- Gives a bar bender its 1 in inside bend: steel bar is wrapped round it cold, so its diameter must be 25.4 mm within 0.1.
- Turns on a loose 14 mm hardened pin.
- Fits between two painted yoke legs 56 mm apart, and should back up flat bar 50.8 mm wide over nearly its full width.
- Worst load: 36 kN from a 15.9 mm wide mild steel bar.
- Kept on an 8 mm peg that stands out 50 mm.
- Handled bare-handed and swapped often; never greased.
- 2,000 a year, at the lowest cost that lasts.

This is a plain bush. C45 is harder than the mild steel bar it shapes, so it can be used without heat treatment. It is turned from bar just over size, drilled, parted off and oiled. Plating would add cost and soon wear off.

The 14.5 mm bore gives the pin 0.5 mm of play, so grit doesn't jam it, and leaves 5.45 mm of wall. Even if only the length under the bar carried the load, the bore's pressure on the pin would be 36,000/(14 x 15.9) = 162 MPa.

It is 50 mm high, so between its chamfers it backs up 48 mm of the widest flat's 50.8 mm, and it drops between the legs with 6 mm to spare, less the paint. It also matches the length of the peg.

The outer edges have a 1 mm chamfer, so they neither mark the bar nor cut a hand. The bore's edges have 0.5 mm, to let the pin in.

The model, in FreeCAD:

```python
"""Die 25."""

import FreeCAD as App
import Part
from FreeCAD import Vector

EDGE = 0.5  # broken edges
DIES = [25.4, 31.75, 38.1, 44.45, 50.8, 63.5, 76.2]  # 1 to 3 in
DIE_H, DIE_CHAMFER, PIN_HOLE = 50, 1, 14.5
d = DIES[0]
bore = PIN_HOLE
height = DIE_H
edge = DIE_CHAMFER


def rims(shape, radius):
    return [
        e
        for e in shape.Edges
        if isinstance(e.Curve, Part.Circle) and abs(e.Curve.Radius - radius) < 1e-6
    ]


die = Part.makeCylinder(d / 2, height)
die = die.makeChamfer(edge, rims(die, d / 2))
die = die.cut(Part.makeCylinder(bore / 2, height + 2, Vector(0, 0, -1)))
result = die.makeChamfer(EDGE, rims(die, bore / 2))
Part.show(result)
```
